- Grips the tube of a glue cartridge holder on top of its post.
- Datum: the tube's axis.
- Tube: 55 mm outside diameter, aluminium, upright.
- Post: its top is 10 x 32 mm, centred 40 mm from the axis, with two M4 threads 16 mm apart, square to the line between post and tube.
- The operator frees the tube by hand, without tools, and slides it out upward.
- The full holder weighs about 1 kg. Hands pull on it with up to 50 N.
- The inner pressure of the cartridge does not reach this part.
- Glue and solvent wipes; it is in plain view.
- 300 a year.

One split ring does both jobs, the grip and the seat on the post. I mill it from 6061 plate 10 mm thick and anodise it black.

The bore is 55.1 mm, so the tube slides in freely. To take up that 0.1 mm the slit has to close by only π x 0.1 = 0.3 mm, and it is 3 mm wide. The ring is 63 mm outside, and its 4 mm wall bends that far under a thumb screw. The M4 thumb screw crosses two cheeks of 6.5 mm, 38 mm from the axis; one cheek has a clearance hole, the other the thread.

Opposite the slit a tail as wide as the post covers its top and is held by two countersunk M4 screws. Radii of 5.5 mm lead from ring to tail and cheeks, where the bending ends.

The model, in FreeCAD:

```python
"""Clamp ring."""

import math
import FreeCAD as App
import Part
from FreeCAD import Vector


def grid(us, vs):
    return [(u, v) for v in vs for u in us]


def pair(half, middle=0):
    return (middle - half, middle + half)


UP = Vector(0, 0, 1)
FRONT = Vector(0, 1, 0)
REAR = Vector(0, -1, 0)
CLEAR = {4: 4.5}  # ISO 273, medium
COUNTERSINK = 2.24  # ISO 10642 head, in diameters
PLAY = 0.1
HOLDER_D = 55
POST_X = -40
POST_T = 10
POST_W = 32
RING_SCREWS = grid([0], pair(8))
RING_D, RING_T, RING_LUG, RING_LUG_W, RING_SLIT, PINCH_X = 63, 10, 45, 16, 3, 38


def drill(point, way, d, depth):
    return Part.makeCylinder(d / 2, depth, point, way * -1)


def countersink(point, way, d, depth):
    head = COUNTERSINK * d / 2
    cone = Part.makeCone(head, 0, head, point, way * -1)
    return drill(point, way, CLEAR[d], depth).fuse(cone)


tail, cheek = POST_T / 2 + 1 - POST_X, (RING_LUG_W - RING_SLIT) / 2

ring = Part.makeCylinder(RING_D / 2, RING_T).multiFuse([
    Part.makeBox(tail, POST_W, RING_T, Vector(-tail, -POST_W / 2, 0)),
    Part.makeBox(RING_LUG, RING_LUG_W, RING_T, Vector(0, -RING_LUG_W / 2, 0)),
]).removeSplitter()
corners = [
    e for e in ring.Edges
    if e.BoundBox.ZLength > RING_T / 2
    and abs(math.hypot(e.CenterOfMass.x, e.CenterOfMass.y) - RING_D / 2) < 0.01
]
ring = ring.makeFillet(5.5, corners)
ring = ring.cut(Part.makeCylinder((HOLDER_D + PLAY) / 2, RING_T))
ring = ring.cut(Part.makeBox(RING_LUG, RING_SLIT, RING_T, Vector(0, -RING_SLIT / 2, 0)))

for u, v in RING_SCREWS:
    ring = ring.cut(countersink(Vector(POST_X + u, v, RING_T), UP, 4, RING_T))
ring = ring.cut(drill(Vector(PINCH_X, -RING_LUG_W / 2, RING_T / 2), REAR, CLEAR[4], cheek))
ring = ring.cut(drill(Vector(PINCH_X, RING_LUG_W / 2, RING_T / 2), FRONT, 4, cheek))

result = ring.removeSplitter()
Part.show(result)
```
